This piece turns the last 20 mm of a slit valve's air stroke into the push that seals the gate. Datum, mm: its base on the crossbar, stem axis, y rearward.

Stem: its tail, 18 thick, has a 32 mm roller, 15 wide, on each side; their pin ends at x ±27, and the tail ends 14 below the pin's axis. They stay 44 above the base during the lift, then must come to 24 and move 3 rearward. They load the piece with 9.6 kN forward and must stay put without air.

Frames: two 32 mm rollers, x 40 to 55 each side, y 4, keep that force off the piston rods. Their pins reach in to x ±37. The piece meets them while rising; at the end they stand 24 above the base.

Springs: 23 wide, x ±22.5, from 68 up, 300 N each.

Crossbar: M6 at x ±24, y ±24, pushing 1.6 kN up. Without air, a lock pin catches it 1 mm below the end of its stroke.

Room: 110 x 64, 75 high. A million cycles, 400 a year.

Each cam roller presses with 4.8 kN on a narrow line, which would dent soft steel. The fork is milled from 16MnCr5 and case hardened. The cam is wire-cut to size afterwards, within the hard case, so hardening distortion does not reach it.

Two cheeks straddle the tail in an 18.3 mm slot. At its top the track fits the 32 mm rollers with 0.1 mm of play. One long arc gives the 3 mm throw and runs nearly parallel to the travel at its end, where the seal pushes hardest, so little force is needed. A flat dwell follows, on which the seal force cannot drive the fork back. The springs still push it down with 2 x 300 = 600 N, so without air it sinks 1 mm, until the lock pin holds the crossbar. The dwell begins 1 mm before the end of the travel, so the cam rollers stay put. The opposite flank slopes 3 mm in 12, or 14°, and peels the seal off on opening.

Rails 11 mm thick stand out on both sides. Their front faces lie at y 4 + 16 = 20 and run on the frame rollers. A 5° lead-in over their top 12 mm lets them meet the rollers smoothly.

The part in build123d (millimetres):

```python
"""Cam fork."""

from build123d import *

CAM_TRAVEL = 20
CAM_THROW = 3
CAM_Z = 82
CAM_CLOSING = [(CAM_THROW, 1 - CAM_TRAVEL), (0, -3)]  # ends of the long arc in the roller's path that squeezes the seal; a dwell lies beyond each
CAM_OPENING = [(CAM_THROW, -CAM_TRAVEL - 1), (CAM_THROW + 0.4, -CAM_TRAVEL - 1), (CAM_THROW + 0.4, -13), (0.4, -1), (0, 0)]  # peels the seal off at 14 degrees
TAIL_W = 18
ROLLER_W = 15
TRACK_W = 32.1
GUIDE_X = 40
GUIDE_T = 15
SPRING_X = 22.5
SPRING_OD = 23
FORK_W, FORK_D, FORK_H, FORK_R, FORK_BASE, FORK_GAP, FORK_Z, FORK_TAP = 72, 62, 71, 3, 8, TAIL_W + 0.3, 38, 11
FORK_SCREWS = [(s * 24, t * 24) for s in (-1, 1) for t in (-1, 1)]
RAIL_X, RAIL_Y, RAIL_LEAD, RAIL_ANGLE = GUIDE_X + GUIDE_T - 0.5, 20, 12, 5  # the fork's rails pass the cam's side force to two backup rollers
RAIL_ROOT = RAIL_X - ROLLER_W
SPRING_SEAT = (SPRING_OD + 1, 3)
G18, G14 = 9.728, 13.157  # ISO 228 G1/8 and G1/4
UNC4 = 2.845
PITCH = {UNC4: 0.635, 3: 0.5, 4: 0.7, 5: 0.8, 6: 1, 8: 1.25, G18: 0.907, 10: 1.5, 12: 1.75, G14: 1.337}
CORE = {UNC4: 2.25, 3: 2.5, 4: 3.3, 5: 4.2, 6: 5, 8: 6.8, G18: 8.8, 10: 8.5, 12: 10.2, G14: 11.8}
DOWN = (Align.CENTER, Align.CENTER, Align.MAX)
UNDER = Rot(180, 0, 0)
RAIL_TIP = Pos(0, RAIL_Y, FORK_H - RAIL_LEAD) * Rot(-RAIL_ANGLE, 0, 0)


def drill(d, depth):
    Cylinder(d / 2, depth, align=DOWN, mode=Mode.SUBTRACT)


def core_depth(d, depth):
    return depth + 3 * PITCH[d]


def tap(d, depth, drilled=None):
    drill(d, depth)
    drill(CORE[d], drilled or core_depth(d, depth))


def cam_track():
    with BuildSketch(Plane.YZ.shift_origin((0, 0, CAM_Z - FORK_Z))) as track:
        with BuildLine():
            TangentArc(*CAM_CLOSING, tangent=(0, 1))
            Polyline(CAM_CLOSING[0], *CAM_OPENING, CAM_CLOSING[1])
        make_face()
        offset(amount=TRACK_W / 2)
    return track.sketch


with BuildPart() as fork:
    with BuildSketch():
        RectangleRounded(2 * RAIL_X, FORK_D, FORK_R)
    extrude(amount=FORK_H)
    with BuildSketch():  # the cheeks are cut back to leave the rails
        with Locations((FORK_W / 2, RAIL_Y)):
            RectangleRounded(RAIL_X, FORK_D, FORK_R, align=(Align.MIN, Align.MAX))
        mirror(about=Plane.YZ)
    extrude(amount=FORK_H, mode=Mode.SUBTRACT)
    with Locations(RAIL_TIP), GridLocations(2 * RAIL_ROOT + RAIL_X, 0, 2, 1):  # their lead-in
        Box(RAIL_X, RAIL_LEAD, FORK_H, align=(Align.CENTER, Align.MAX, Align.MIN), mode=Mode.SUBTRACT)
    with BuildSketch(Plane.XZ), Locations((0, FORK_BASE)):
        RectangleRounded(FORK_GAP, FORK_H, 1, align=(Align.CENTER, Align.MIN))
    extrude(amount=FORK_D, both=True, mode=Mode.SUBTRACT)
    extrude(cam_track(), amount=FORK_W, both=True, mode=Mode.SUBTRACT)
    with Locations((-SPRING_X, 0, FORK_H), (SPRING_X, 0, FORK_H)):
        drill(*SPRING_SEAT)
    with Locations(*FORK_SCREWS), Locations(UNDER):
        tap(6, FORK_TAP)

result = fork.part
```
